The turning camera nose of a drone weighs about 0.7 kg and hangs 64 mm ahead of four rubber mounts; this part connects its roll drive to them. All positions are from the roll axis. The mounts have M3 threads, a stiffness of 35 N/mm each along the axis, and sit at 56 mm radius on the diagonals. The drive's housing has a 70 mm flange with four M3 threads at 29 mm radius, also on the diagonals, and a barrel of 43 mm diameter that passes through the part. Two more screws end at the flange's face at 26 mm radius, left and right, and their tips may stand slightly proud. A connector lies straight below the axis at 56 mm radius, and the part must pass a 140 mm round opening. The nose may close no more than a fifth of its 1 mm axial gap to the fixed lip. Production is 100 a year.

Everything lies in one plane, so a flat laser-cut plate of 6061-T6 does the job: a disc of 35 mm radius under the flange and two crossed arms, 18 mm wide, out to the mounts. The arms end at 65 mm radius, inside the opening's 70 mm, and leave the space below the axis to the connector.

The weight gives 6.9 x 64 = 442 N mm. The mounts stand 39.6 mm above and below the axis and resist with 4 x 35 x 39.6² = 220,000 N mm per radian, so on rigid arms the gap would close by about 0.15 mm at 75 mm radius.

The arms add their own give, so they must be much stiffer than the rubber. At 2 mm thickness the free 21 mm of an arm gives about 270 N/mm. In series with the mount's 35 that leaves 31 N/mm, and the gap closes by 0.15 x 35 / 31 = 0.17 mm, within the 0.2 mm allowed. At 1 mm the arm would give 33, as soft as the mount itself. The bore is 43.4 mm for the barrel, and two plain 3.4 mm holes make room for the extra screw tips.

The model, in build123d:

```python
"""Roll spider. Sets the four rubber mounts wide apart: at 35 N/mm each, and with the give of the arms, the nose's weight closes 0.17 mm of its 1 mm seam."""

import math
from build123d import *

M3_CLEAR = 3.4
STATOR_D = 38
DAMPER_R = 56
ENCODER_SCREW_R = 26
SPIDER_T = 2
SPIDER_ARM = 18
FLANGE_R = 35
FLANGE_SCREW_R = 29


def sin(degrees):
    return math.sin(math.radians(degrees))


def cos(degrees):
    return math.cos(math.radians(degrees))


def ring(radius, count=4, start=45):
    return [(radius * cos(start + 360 * k / count), radius * sin(start + 360 * k / count)) for k in range(count)]


with BuildPart() as spider:
    with BuildSketch():
        Circle(FLANGE_R)
        for turn in (45, -45):
            SlotCenterToCenter(2 * DAMPER_R, SPIDER_ARM, rotation=turn)
        Circle(STATOR_D / 2 + 2.7, mode=Mode.SUBTRACT)
        with Locations(ring(DAMPER_R) + ring(FLANGE_SCREW_R)):
            Circle(M3_CLEAR / 2, mode=Mode.SUBTRACT)
        with PolarLocations(ENCODER_SCREW_R, 2):  # room for the tips of the encoder's screws
            Circle(M3_CLEAR / 2, mode=Mode.SUBTRACT)
    extrude(amount=SPIDER_T)

result = spider.part
```
